In a camera lift, a gear motor's shaft must be joined end to end with a lead screw. Measured rearward from the face of the screw's thrust bearing, which is 8 mm in bore and 16 mm outside, the screw's 8 mm tail ends at 10 mm and has a 3 mm cross hole at 5 mm. The motor's 6 mm shaft, with a flat, begins at 12.6 mm, and the motor's bracket stands at 23.6 mm. The joint turns with 1.2 N m at up to 130 rpm, and the screw pulls forward on it with up to 1,400 N, which must reach the thrust bearing. The screw goes in with this piece already on it, through an 18 mm bore that ends at 3 mm. Beyond the bore there is dry gas and access from above; from 20.6 mm on, the bracket's screw heads leave a radius of 10 mm. Yearly quantity: 200.

Besides turning the screw, this piece is the collar that hands its pull to the thrust bearing. So the screw's side is pinned and the front face runs square to the bore. A 3 mm pin in double shear takes 1,400 / (2 x 7.07) = 99 MPa; the torque adds little. At 16 mm outside, the coupling passes the 18 mm bore, covers the bearing's washer and leaves 4 mm of wall for the pin, where the pressure is 700 / (3 x 4) = 58 MPa.

The motor's shaft carries torque only, so an M4 set screw on its flat, 17 mm from the front, is enough and can be tightened from above. The length is 22 mm, 1.6 mm short of the bracket. I turn it from 303 stainless, with the 8 and 6 mm bores made in one chucking so that screw and motor line up.

CAD program (build123d, mm):

```python
"""Coupling. Pinned to the lift screw, set-screwed to the motor's flat."""

import math
from build123d import *

LEAD = 0.5  # lead-in of bores and shaft ends
TIGHT = 0.02
SCREW_TAIL = 8
COUPLING_D = 16
COUPLING_L = 22
COUPLING_PIN = 5
COUPLING_SET = 17
LIFT_MOTOR = dict(d=32, gear=39, can=40, cap=10, boss=16, pcd=26, thread=3, shaft=6, out=18, flat=14, to_flat=2.5)


def at_x(x):
    """Sketch plane across x; its coordinates are (y, z) and its normal is +x."""
    return Plane.YZ.offset(x)


def outline(points, radius=0):
    with BuildSketch() as sketch:
        with BuildLine():
            Polyline(*points, close=True)
        make_face()
        if radius:
            fillet(sketch.vertices(), radius)
    return sketch.sketch


def disc(d, spots=((0, 0),)):
    with BuildSketch() as sketch:
        with Locations(*spots):
            Circle(d / 2)
    return sketch.sketch


def pad(plane, sketch, depth, mode=Mode.ADD):
    """Extrudes a sketch along the plane's normal."""
    extrude(plane * sketch, abs(depth), dir=plane.z_dir * math.copysign(1, depth), mode=mode)


def cut(plane, sketch, depth):
    pad(plane, sketch, depth, Mode.SUBTRACT)


def drill(plane, spots, d, depth):
    cut(plane, disc(d, spots), depth)


def section(points, leads=()):
    """Half section of a turned piece from (diameter, z) corners; those numbered in leads are chamfered."""
    corners = []
    for k, (d, z) in enumerate(points):
        here = Vector(d / 2, z)
        near = [Vector(e / 2, w) for e, w in (points[k - 1], points[(k + 1) % len(points)])]
        corners += [here + (p - here).normalized() * LEAD for p in near] if k in leads else [here]
    return outline(corners)


def turn(sketch, mode=Mode.ADD):
    revolve(Plane.XZ * sketch, Axis.Z, mode=mode)


def coupling_section():
    half, small = COUPLING_L / 2, LIFT_MOTOR["shaft"] + TIGHT
    return section([(SCREW_TAIL + TIGHT, 0), (COUPLING_D, 0), (COUPLING_D, COUPLING_L), (small, COUPLING_L), (small, half), (SCREW_TAIL + TIGHT, half)], (0, 1, 2, 3))


with BuildPart() as part:
    turn(coupling_section())
    drill(at_x(-COUPLING_D / 2), [(0, COUPLING_PIN)], 3 - TIGHT, COUPLING_D)
    drill(at_x(0), [(0, COUPLING_SET)], 4, COUPLING_D)

result = part.part
```
